Design the mounting panel for about 8.5 kg of switchgear in an outdoor robot's cabinet. It bears on the heads of four M5 rivet nuts, which stand 1 mm proud of the outer faces of two posts, and is held by M5 screws in them at x ±202.5, 300 and 840 mm above the floor; x runs from the cabinet's centre. The cabinet is 447 mm wide inside there and free from 240 to 897 mm high, and its wall stands 22.5 mm behind the bearing faces.

M4 screws from the front hold:
- a power supply at x 53.5 and 156.5, heights 285.5 and 594.5
- a computer at x −163 and −7, heights 298 and 442
- a resistor at x −155.5 and −14.5, heights 498 and 562
- two rails at x ±170, heights 700 and 812
- an earth bar at x −164 and −46, height 610
- an earth terminal at x −20, height 610

Fifty are needed a year.

With the wall 22.5 mm behind, nobody can hold a nut at the back once the cabinet is closed. All nineteen M4 points are therefore Ø5.4 holes for nuts pressed in from behind, and each unit can be changed from the front.

The sheet is 2 mm galvanised steel. It needs no paint, so the earth terminal finds bare metal. Four screws at the corners hold the 8.5 kg, and the panel stays flat: the laser cuts it complete, with no bends.

It measures 432 x 600 mm, from 270 to 870 mm high. That leaves about 7 mm to the cabinet wall at each side and reaches 30 mm past the upper and lower post screws. Their holes are Ø6.6 for M5 screws, which gives 0.8 mm of play each way for the welded posts' error. The corners have a 5 mm radius.

CAD program (FreeCAD, mm):

```python
"""Panel."""

import FreeCAD as App
import Part
from FreeCAD import Vector

CLEARANCE = {3: 3.4, 4: 4.5, 5: 5.5, 6: 6.6, 8: 9.0, 10: 11.0}
CABINET_D = 450
SHEET_T = 1.5
POST = 40
RIVET_NUT_HEAD = 1
CLINCH_HOLE = 5.4
POST_Y = CABINET_D / 2 - SHEET_T - RIVET_NUT_HEAD - POST / 2
FIX_LOW = 300
FIX_HIGH = 840
PANEL_T = 2
PANEL_SIZE = (432, 600)
UNITS = {"supply": (105, 440, 127, 295, 41), "computer": (-85, 370, 180, 130, 55), "resistor": (-85, 530, 165, 50, 30)}  # on the panel: x, y, width, height, depth
EARTH_BAR = (-105, 610)
EARTH_BAR_SCREW = 59
EARTH_STUDS = {"panel": (-20, 610), "door": (70, 380), "shell": (60, 600), "deck": (-60, 195), "top": (40, 45)}  # each on its own piece
RAILS = (700, 812)
RAIL_SCREW = 170


def drill(shape, places, d, depth):
    return shape.cut([Part.makeCylinder(d / 2, depth, Vector(x, y, -depth)) for x, y in places])


def unit_holes(width, height):
    return [(x * (width / 2 - 12), y * (height / 2 + 7)) for x in (-1, 1) for y in (-1, 1)]


PANEL_HOLES = [(x, z) for x in (-POST_Y, POST_Y) for z in (FIX_LOW, FIX_HIGH)]
UNIT_HOLES = [(x + dx, y + dy) for x, y, w, h, _ in UNITS.values() for dx, dy in unit_holes(w, h)]
RAIL_HOLES = [(x, z) for z in RAILS for x in (-RAIL_SCREW, RAIL_SCREW)]
EARTH_BAR_HOLES = [(EARTH_BAR[0] + side * EARTH_BAR_SCREW, EARTH_BAR[1]) for side in (-1, 1)]
CLINCH_HOLES = [*UNIT_HOLES, *RAIL_HOLES, *EARTH_BAR_HOLES, EARTH_STUDS["panel"]]


def make_panel():
    """z = 0 on the face that carries the units, y is the height"""
    width, height = PANEL_SIZE
    corner = Vector(-width / 2, (FIX_LOW + FIX_HIGH) / 2 - height / 2, -PANEL_T)
    panel = Part.makeBox(width, height, PANEL_T, corner)
    panel = panel.makeFillet(5, [e for e in panel.Edges if e.BoundBox.ZLength > PANEL_T / 2])
    panel = drill(panel, PANEL_HOLES, CLEARANCE[6], PANEL_T)
    return drill(panel, CLINCH_HOLES, CLINCH_HOLE, PANEL_T)


result = make_panel()
Part.show(result)
```
